Design the main frame of a 53.5 g indoor quadcopter that hits walls daily, at 5 to 35 °C. Datum: craft centre, z 0 at the floor, nose towards -x, in mm.

- Four motors at x, y ±26.5, mounting faces at z 2.3, three M1.4 screws on a 6.6 circle. Their 40 mm propellers turn between z 10.8 and 15.8 and must be ringed.
- Flight board, 30.1 square, turned 45 degrees, on soft mounts: seats at z 12.4, 18.03 out on both axes, for M1.4 screws from above with tips at z 9.6.
- Receiver's aerial, a 0.9 wire from the flight board: grip it where it runs out to the right (+y) at x -2.8, z 15.9.
- Canopy on plane z 16.5: M1.4 screws 22.3 out on both axes, from above at the sides, from below at nose and tail.
- Pouch cell, 59 × 17 × 6.5 to 7.5, slid in from the tail until its nose is at x -31. Hold it against 19 N forwards and 1.3 N otherwise.

We need 20,000 a year.

Walls hit the rings first, so I want no joints there: one PP moulding, which bends before it cracks. Each ring is 0.8 mm thick and ends at z 16.5, above the propeller. Four struts carry each motor seat, and webs and ribs tie the rings together and hold the posts.

The cell varies by 1 mm, so a fixed sleeve would rattle. It lies on two 0.9 mm straps, and two tongues, 4.2 mm wide, press it down. Drawn free at z 6.5, they are lifted 0.9 mm by the thinnest cell. I estimate 1.8 N each, and friction of 0.35 on both faces then holds 2.5 N. Forwards, a stop takes the 19 N through a 2.6 mm keel to the front canopy post; that needs a test.

The mould opens straight up and down. Straps and tongues are therefore staggered along x, so that none lies above another. The board's screw holes are closed at the bottom by 0.6 mm, which keeps the tips off the cell.

The model, in CadQuery:

```python
"""Frame."""

import math
import cadquery as cq

DRAFT = 1
PILOT_D = 1.1
CLEAR_D = 1.6
BOSS_D = 3.3
MOTOR_XY = 26.5
RING_TOP = 16.5
LIP_R = 22.1
RING_OUTSIDE = [(21.4, 10.5), (21.5, 13.6), (LIP_R, 16.1), (LIP_R, RING_TOP)]
RING_INSIDE = [(19.7, 10.2), (20.6, 11.2), (20.68, 13.6), (21.3, RING_TOP)]
BAND_BOTTOM = 12.15  # at the motor's axis; the band is deepest towards the middle of the craft
BAND_SLOPE = 2.3
STRUT_ANGLE = 58
STRUT_W = (5.8, 2.1)  # where neighbours meet, and beyond the ring
STRUT_BLEND = 13.5
STRUT_UNDERSIDE = [(7.5, 0.6), (16.8, 4.6), (21.6, 12.4)]
STRUT_TOP_MID = (15.1, 4.9)
STRUT_GUSSET = 1.3  # the blend between a strut and its band
FORK = [(6.2, -2.6, 0.7), (16.9, 0, 0.55), (6.2, 2.6, 0.7)]
SEAT_R = 7.6
SEAT_Z = 2.3
SEAT_T = 1.3
SEAT_RECESS_R = 5
CLIP_RELIEF_D = 3
WEB_CENTRE = 44.8
WEB_T = 0.8
RIB_T = 1.1
LUG = (43.2, 7.4, 5.2, 2.3, 3)  # x, y, diameter, hole, height of the two eyes at the tail
LUG_TAB = [(43.3, 13.4), (47.7, 9.4)]
BOARD_POST = 25.5 / math.sqrt(2)  # the whoop boards' 25.5 mm square, turned 45 degrees
BOARD_POST_Z = (8.4, 12.4)
POST_FLOOR = 0.6  # closes each screw's hole against the cell
CANOPY_POST = 22.3
END_POST_Z, SIDE_POST_Z = 13.5, 12.5  # undersides of the canopy's posts
BOARD_POCKET = 31
AERIAL_NOTCH = (0.8, 1.2)  # width and depth, in the right-hand rib and web; they pinch the wire
AERIAL_REST = (33.4, 3.4, 1.6)  # y, width and thickness of the pad round the web's notch
CELL = (59, 17, 7)
CELL_NOSE = -31  # against its stop the cell puts the centre of gravity between the rotors
CRADLE_T = 0.9
CELL_PLAY = 0.6  # across the cradle's floor
CRADLE_ROOF = 8.4  # passes a pouch that has swollen to 7.5
CRADLE_TOP = 11
STRAP_W = 3
STRAP_X = 10.5
RAMP = (1.4, 0.4)  # length and end of the lead-in at a strap's rear edge
LIP = (-3.8, 4.6)  # rear end and width of the lip that carries the cell's nose onto the front strap
RAIL = [(11.6, 6.4), (15.6, 10.6)]
ROOT_BAR = (4.8, 9)  # from x, to x
TONGUE = (5.8, 4.2)  # y, width; the USB socket of the floating board hangs free between the two
TONGUE_UNDERSIDE = [(-8, 6.5), (-6.8, 6.5), (-2.2, CRADLE_ROOF), (ROOT_BAR[0], CRADLE_ROOF)]
TONGUE_TOP = [(-8, 7.7), (-7.2, 7.7), (-2.6, 9.7), (ROOT_BAR[0] - 1, 10.3), (ROOT_BAR[0], CRADLE_TOP)]
CELL_STOP = (5, 2.2, 3.5)  # width, thickness, bottom
KEEL = [(CELL_NOSE, 8.6), (-28.5, 8.6), (-24.4, END_POST_Z)]  # underside of the rib that ties the stop to the canopy's post
KEEL_T = 2.6
STOP_TOP = 13.5
SPINE = [(-28, 14), (-26.9, 22.5), (-25.2, 29), (-22.2, 36), (-17.3, 41.6), (-10.5, 43.5), (-3, 43.3), (4, 40.8), (10, 36.4), (16, 30.2), (21, 23.2), (25.3, 14)]
MOTOR_PCD = 6.6  # the three M1.4 holes of an 1102 motor
LEAD_ANGLE = 38  # where the front left motor's lead leaves
AERIAL_PAD = (-2.8, 16.6)


def polar(r, angle):
    return r * math.cos(math.radians(angle)), r * math.sin(math.radians(angle))


def hang(plan, top, bottom):
    """The sketch as a wall or post from top to bottom, with draft towards the bottom."""
    return cq.Workplane("XY", origin=(0, 0, top)).placeSketch(plan).extrude(bottom - top, taper=DRAFT)


def over(profile, plan, top):
    """All between a side profile (x, z) and the height top that lies within the plan, with draft towards the bottom."""
    (x0, z0), (x1, z1) = profile[0], profile[-1]
    outline = [(x0 - 5, z0), *profile, (x1 + 5, z1), (x1 + 5, top + 1), (x0 - 5, top + 1)]
    side = cq.Workplane("XZ").polyline(outline).close().extrude(20, both=True)
    return hang(plan, top, min(z for _, z in profile) - 1).intersect(side)


def between(x0, x1, width, y=0):
    return block((x0 + x1) / 2, y, x1 - x0, width)


def block(x, y, length, width, angle=0):
    return cq.Sketch().push([(x, y)]).rect(length, width, angle)


def disc(x, y, d):
    return cq.Sketch().push([(x, y)]).circle(d / 2)


def pins(points, d, z0, z1):
    return cq.Workplane("XY", origin=(0, 0, z0)).pushPoints(points).circle(d / 2).extrude(z1 - z0)


def turned(part, angle):
    return part.rotate((0, 0, 0), (0, 0, 1), angle)


def with_mirror(part):
    return part.mirror("XZ", union=True)


def four_ways(part):
    return with_mirror(part).mirror("YZ", union=True)


QUARTERS = (0, 90, 180, 270)
FRONT_LEFT = (-MOTOR_XY, -MOTOR_XY, 0)


def gap(z):
    """Outline, at height z, of the gap between two struts that blend into a motor seat."""
    grow = (z - RING_TOP) * math.tan(math.radians(DRAFT))
    root, tip = (width / 2 + grow for width in STRUT_W)
    far = LIP_R + 2
    corners = [(root, root), (far, tip), (far, far), (tip, far)]
    face = cq.Face.makeFromWires(cq.Wire.makePolygon([cq.Vector(x, y, 0) for x, y in corners], close=True))
    inner = min(face.Vertices(), key=lambda v: v.Center().x + v.Center().y)
    return face.fillet2D(STRUT_BLEND - grow, [inner]).outerWire().translate(cq.Vector(0, 0, z))


def gusset(angle):
    """The blend on both sides of the strut at that angle, where it meets the band's underside."""
    z = BAND_BOTTOM - LIP_R * math.tan(math.radians(BAND_SLOPE)) * math.cos(math.radians(angle - 45)) + 0.15
    side, r = STRUT_W[1] / 2 - 0.2, STRUT_GUSSET + 0.3
    section = (
        cq.Sketch()
        .push([(0, z - (r - 0.2) / 2)])
        .rect(2 * (side + r) - 0.4, r - 0.2)
        .reset()
        .push([(-side - r, z - r), (side + r, z - r)])
        .circle(r, mode="s")
        .reset()
    )
    blend = cq.Workplane("YZ", origin=(RING_INSIDE[0][0] - 1, 0, 0)).placeSketch(section).extrude(4)
    return turned(blend, angle)


def duct_blank():
    """The front left ring with its struts and half of each web, still full inside."""
    web_at = (MOTOR_XY - WEB_CENTRE, MOTOR_XY)
    reach = math.hypot(*web_at)
    back = reach - RING_OUTSIDE[0][0] + WEB_T
    front = [(reach - r + 0.12, z) for r, z in RING_OUTSIDE]
    web = (
        cq.Workplane("XZ")
        .moveTo(*front[0])
        .lineTo(*front[1])
        .tangentArcPoint(front[2], relative=False)
        .lineTo(*front[3])
        .lineTo(back + 0.12, RING_TOP)
        .lineTo(back, front[0][1])
        .close()
        .revolve(math.degrees(math.atan2(web_at[1], -web_at[0])), (0, 0, 0), (0, -1, 0))
        .translate((*web_at, 0))
    )
    bowl = (
        cq.Workplane("XZ")
        .moveTo(*STRUT_UNDERSIDE[2])
        .lineTo(LIP_R + 0.08, RING_TOP)
        .lineTo(0, RING_TOP)
        .lineTo(0, SEAT_Z - SEAT_T)
        .lineTo(SEAT_RECESS_R, SEAT_Z - SEAT_T)
        .lineTo(SEAT_RECESS_R + 0.2, STRUT_UNDERSIDE[0][1])
        .lineTo(*STRUT_UNDERSIDE[0])
        .threePointArc(STRUT_UNDERSIDE[1], STRUT_UNDERSIDE[2])
        .close()
        .revolve(360, (0, 0, 0), (0, 1, 0))
    )

    opening = cq.Workplane(obj=cq.Solid.makeLoft([gap(-1), gap(RING_TOP + 1)], True))
    fork = (
        cq.Workplane("XY", origin=(0, 0, -1))
        .polyline([corner[:2] for corner in FORK])
        .close()
        .extrude(STRUT_TOP_MID[1] + 2.5)
    )
    for x, y, r in FORK:
        fork = fork.edges("|Z").edges(cq.selectors.NearestToPointSelector((x, y, 0))).fillet(r)
    struts = bowl
    for angle in QUARTERS:
        struts = struts.cut(turned(opening, angle)).cut(turned(fork, angle))

    band = (
        cq.Workplane("XZ")
        .moveTo(*RING_OUTSIDE[0])
        .lineTo(*RING_OUTSIDE[1])
        .tangentArcPoint(RING_OUTSIDE[2], relative=False)
        .lineTo(*RING_OUTSIDE[3])
        .lineTo(0, RING_TOP)
        .lineTo(0, RING_OUTSIDE[0][1])
        .close()
        .revolve(360, (0, 0, 0), (0, 1, 0))
    )
    lean = math.tan(math.radians(BAND_SLOPE)) / math.sqrt(2)
    below = (
        cq.Workplane(cq.Plane((0, 0, BAND_BOTTOM), normal=(lean, lean, 1)))
        .rect(150, 150)
        .extrude(-20)
    )
    duct = band.union(web).union(web.mirror((1, -1, 0))).cut(below)
    duct = duct.union(turned(struts, STRUT_ANGLE))
    for angle in QUARTERS:
        duct = duct.union(gusset(STRUT_ANGLE + angle).intersect(band).intersect(bowl))
    return duct.translate(FRONT_LEFT)


def duct_room():
    """The air inside the front left ring, down to the struts, and the holes of its motor seat."""
    room = (
        cq.Workplane("XZ")
        .moveTo(*RING_INSIDE[0])
        .lineTo(*RING_INSIDE[1])
        .lineTo(*RING_INSIDE[2])
        .tangentArcPoint(RING_INSIDE[3], relative=False)
        .lineTo(RING_INSIDE[-1][0], RING_TOP + 1)
        .lineTo(0, RING_TOP + 1)
        .lineTo(0, SEAT_Z)
        .lineTo(SEAT_R, SEAT_Z)
        .threePointArc(STRUT_TOP_MID, RING_INSIDE[0])
        .close()
        .revolve(360, (0, 0, 0), (0, 1, 0))
    )
    holes = (
        cq.Workplane("XY", origin=(0, 0, SEAT_Z))
        .circle(CLIP_RELIEF_D / 2)
        .polarArray(MOTOR_PCD / 2, LEAD_ANGLE + 180, 360, 3)
        .circle(CLEAR_D / 2)
        .extrude(-SEAT_T - 0.5)
    )
    return room.union(holes).translate(FRONT_LEFT)


def frame_blank():
    """The frame as seen from below: every wall still runs up to the rings' top."""
    span = lambda x: 2 * (MOTOR_XY - math.sqrt(RING_INSIDE[1][0] ** 2 - (MOTOR_XY - x) ** 2))
    rail_y = (CELL[1] + CELL_PLAY) / 2 + 0.5
    rail_side = (
        cq.Workplane("XZ")
        .polyline([*RAIL, (RAIL[1][0], RING_TOP), (-RAIL[1][0], RING_TOP), *[(-x, z) for x, z in RAIL[::-1]]])
        .close()
        .extrude(20, both=True)
    )
    rail = hang(block(0, rail_y, 40, CRADLE_T + 0.35), RING_TOP + 1, 0).intersect(rail_side)
    stop_w, stop_t, stop_z = CELL_STOP
    x, y, d, _, high = LUG
    inward = math.degrees(math.atan2(MOTOR_XY - y, MOTOR_XY - x))
    dx, dy = polar(d / 2, inward)
    lug = (
        cq.Workplane("XY", origin=(x + dx, y + dy, RING_TOP))
        .slot2D(2 * d, d, inward)
        .extrude(-high, taper=DRAFT)
    )
    (x0, y0), (x1, y1) = LUG_TAB
    tab = block((x0 + x1) / 2, (y0 + y1) / 2, math.dist(*LUG_TAB), WEB_T + 0.1, math.degrees(math.atan2(y1 - y0, x1 - x0)))

    blank = four_ways(duct_blank())
    for angle in QUARTERS:
        post_z = SIDE_POST_Z if angle % 180 else END_POST_Z
        for part in (
            hang(block(BOARD_POST, 0, RIB_T + 0.15, span(BOARD_POST)), RING_TOP, BOARD_POST_Z[0] + 1.6),
            hang(disc(BOARD_POST, 0, BOSS_D + 0.7), RING_TOP, BOARD_POST_Z[0]),
            hang(block(CANOPY_POST, 0, RIB_T, span(CANOPY_POST)), RING_TOP, post_z + 0.5),
            hang(disc(CANOPY_POST, 0, BOSS_D), RING_TOP, post_z),
        ):
            blank = blank.union(turned(part, angle))
    blank = blank.union(with_mirror(rail))
    for side in (-1, 1):
        blank = blank.union(hang(block(side * STRAP_X, 0, STRAP_W + 0.3, CELL[1] + CELL_PLAY + 2 * CRADLE_T + 0.4), CRADLE_TOP + 1, 0))
    tongue = over(TONGUE_UNDERSIDE, between(TONGUE_UNDERSIDE[0][0], ROOT_BAR[0] + 1, TONGUE[1], TONGUE[0]), CRADLE_TOP + 1)
    return (
        blank
        .union(hang(between(-STRAP_X, LIP[0], LIP[1]), CRADLE_T + 1, 0))
        .union(hang(between(*ROOT_BAR, 2 * rail_y), CRADLE_TOP + 1, CRADLE_ROOF))
        .union(with_mirror(tongue))
        .union(hang(between(CELL_NOSE - stop_t - 0.2, CELL_NOSE + 0.15, stop_w), RING_TOP, stop_z))
        .union(over(KEEL, between(CELL_NOSE - 1, -CANOPY_POST, KEEL_T), RING_TOP))
        .union(hang(block(AERIAL_PAD[0], *AERIAL_REST), RING_TOP, RING_TOP - 2 * AERIAL_NOTCH[1]))
        .union(with_mirror(lug))
        .union(with_mirror(hang(tab, RING_TOP, RING_TOP - high - 0.5)))
    )


def frame_rooms():
    """All that is open from above: the ducts, the board's pocket, the cradle's straps and tongues, the notches and the holes."""
    ramp = lambda x: [(x - RAMP[0], CRADLE_T), (x, RAMP[1])]
    inside, top = CELL[1] + CELL_PLAY + 0.4, CRADLE_TOP + 1
    front, rear = (over(ramp(x + STRAP_W / 2), block(x, 0, STRAP_W + 0.8, inside), top) for x in (-STRAP_X, STRAP_X))
    straps = (
        front.union(rear)
        .cut(hang(between(-STRAP_X - 1, LIP[0], LIP[1] + 0.2), CRADLE_T, 0))
        .union(over(ramp(LIP[0]), between(-STRAP_X, LIP[0] + 0.5, LIP[1] + 0.6), top))
    )
    pocket = cq.Sketch().rect(BOARD_POCKET, BOARD_POCKET, 45).vertices().fillet(3.4).reset()
    well = (
        cq.Sketch()
        .rect(BOARD_POCKET - 0.6, BOARD_POCKET - 0.6, 45)
        .rect(28, CELL[1] + 4, mode="i")
    )
    middle = (
        hang(pocket, RING_TOP + 1, BOARD_POST_Z[1])
        .union(hang(well, BOARD_POST_Z[1] + 1, CRADLE_TOP))
        .union(straps)
        .union(over(TONGUE_TOP, between(-STRAP_X, ROOT_BAR[0] + 1, inside - 0.1), top))
        .union(pins([polar(BOARD_POST, a) for a in QUARTERS], PILOT_D, BOARD_POST_Z[0] + POST_FLOOR, RING_TOP))
    )
    rooms = four_ways(duct_room()).add(middle)
    rooms.add(pins([(-CANOPY_POST, 0), (CANOPY_POST, 0)], CLEAR_D, SIDE_POST_Z - 0.5, RING_TOP + 1))
    rooms.add(pins([(0, -CANOPY_POST), (0, CANOPY_POST)], PILOT_D, SIDE_POST_Z - 0.5, RING_TOP + 1))
    rooms.add(pins([(LUG[0], -LUG[1]), (LUG[0], LUG[1])], LUG[3], RING_TOP - LUG[4] - 0.5, RING_TOP + 1))
    for y in (CANOPY_POST, AERIAL_REST[0]):
        rooms.add(hang(block(AERIAL_PAD[0], y, AERIAL_NOTCH[0] + 0.05, 4.4), RING_TOP + 1, RING_TOP - AERIAL_NOTCH[1]))
    rooms.add(hang(between(CELL_NOSE - CELL_STOP[1] + 0.3, SPINE[0][0], CELL_STOP[0] + 1), RING_TOP + 1, STOP_TOP))
    return rooms


result = frame_blank().cut(frame_rooms())
```
